- Closes the top of a two-blade folding propeller hub on a spraying drone.
- Datum: the rotor's axis and the hub's top plane, z = 0. The hub offers a central block 26 × 22 mm and, at x = ±28, two 10 mm posts on which the blades pivot.
- An M5 bolt comes down through each post. Under the part, an 18 mm rubber washer round each post is squeezed by 0.2 mm to give the blades friction.
- Four M3 × 35 countersunk screws at x = ±9, y = ±6.3 hold the whole propeller to the motor. Their threads lie from z = −25 to −31, and all 6 mm should be used.
- Each blade pulls outward with about 2.7 kN at 4,500 rpm, midway between the hub's lower arm and this part.
- Nothing limits the room above.
- 1,800 a year; outdoors, in spray.

If the plate ties the tops of the posts together it takes half of each blade's pull, 1.35 kN. So it runs in one piece from post to post, 78 × 22 mm with round ends, and covers the rubber washers completely.

The M3 screws fix the thickness at the middle. A 35 mm screw whose head is flush at z = 4 ends at z = −31 and uses the whole thread, so the waist is 4 mm thick over a length of 30 mm. The section through two countersunk holes is about 55 mm², which gives 25 MPa of direct tension, easy for 6061-T6.

The ends stay 6 mm thick, where the M5 bolts clamp, and their upper edges are chamfered by 1.5 mm. The part is milled from flat bar, with the countersinks and holes cut in the same work, then tumbled. 6061 can stay bare in the wet.

The model, in build123d:

```python
"""Hub plate. z is measured from the axis of the rotor's arm: the hub's top plane, z = 0 in the brief, lies at z = 101 here."""

from collections import namedtuple
from math import cos, radians, sin, tan
from build123d import *

Z = Vector(0, 0, 1)
SIDES = (1, -1)
STANDING = (Align.CENTER, Align.CENTER, Align.MIN)
PITCH = {3: 0.5, 4: 0.7, 5: 0.8, 6: 1.0, 8: 1.25}  # ISO coarse threads
CLEAR = {3: 3.4, 4: 4.5, 5: 5.5, 6: 6.6}  # ISO 273 clearance holes
SINK = {3: 6.8, 4: 9.0}  # countersinks for ISO 10642 heads
Bore = namedtuple("Bore", "at along d depth tapped sink", defaults=(0, 0))  # tapped: length of thread


def corners(x, y):
    return [(x, y), (-x, y), (-x, -y), (x, -y)]


def span(width):
    return -width / 2, width / 2


def polar(r, angle):
    return r * cos(radians(angle)), r * sin(radians(angle))


def lean(height, angle):
    return height * tan(radians(angle))


HUB_SCREWS = corners(*polar(11, 35))
HUB_L = 78
HUB_W = 22
HUB_TOP = 101
HUB_PLATE_T, HUB_END_T, HUB_WAIST, HUB_CHAMFER = 4, 6, 30, 1.5
BLADE_PIVOT = 28


def half_section(profile):
    """The (radius, z) outline of a round piece."""
    with BuildSketch(Plane.XZ) as sketch:
        with BuildLine():
            Polyline(*profile, close=True)
        make_face()
    return sketch.sketch


def posts(spots, d, z0, z1, draft=0.0, mode=Mode.ADD):
    """Upright pins or holes, d across at z0, that narrow toward z1 by the draft."""
    height = abs(z1 - z0)
    with Locations(*[Plane(origin=(x, y, z0), z_dir=(0, 0, z1 - z0)) for x, y in spots]):
        if draft:
            Cone(d / 2, d / 2 - lean(height, draft), height, align=STANDING, mode=mode)
        else:
            Cylinder(d / 2, height, align=STANDING, mode=mode)


def block(xs, ys, zs, mode=Mode.ADD):
    with Locations((min(xs), min(ys), min(zs))):
        Box(*(abs(b - a) for a, b in (xs, ys, zs)), align=Align.MIN, mode=mode)


def drill(holes):
    """Plain, tapped and countersunk holes."""
    cuts = []
    for hole in holes:
        r, core = hole.d / 2, (hole.d - PITCH.get(hole.d, 0)) / 2
        mouth = [(hole.sink / 2 + 0.5, -0.5), (r, hole.sink / 2 - r)] if hole.sink else [(r, -0.5)]
        floor = [(r, hole.tapped), (core, hole.tapped), (core, hole.depth)] if 0 < hole.tapped < hole.depth else [(r, hole.depth)]
        cut = revolve(half_section([(0, -0.5), *mouth, *floor, (0, hole.depth)]), Axis.Z, mode=Mode.PRIVATE)
        cuts.append(Plane(origin=hole.at, z_dir=hole.along) * cut)
    if cuts:
        add(cuts, mode=Mode.SUBTRACT)


def hub_outline(z):
    with BuildSketch(Plane.XY.offset(z)) as sketch:
        SlotOverall(HUB_L, HUB_W)
    return sketch.sketch


PIVOTS = [(s * BLADE_PIVOT, 0) for s in SIDES]

with BuildPart() as plate:
    extrude(hub_outline(HUB_TOP), HUB_END_T)
    chamfer(plate.edges().group_by(Axis.Z)[-1], HUB_CHAMFER)
    block(span(HUB_WAIST), span(HUB_W), (HUB_TOP + HUB_PLATE_T, HUB_TOP + HUB_END_T), Mode.SUBTRACT)
    drill([Bore((x, y, HUB_TOP + HUB_PLATE_T), -Z, CLEAR[3], HUB_PLATE_T, 0, SINK[3]) for x, y in HUB_SCREWS])
    posts(PIVOTS, 5.1, HUB_TOP, HUB_TOP + HUB_END_T, mode=Mode.SUBTRACT)

result = plate.part
```
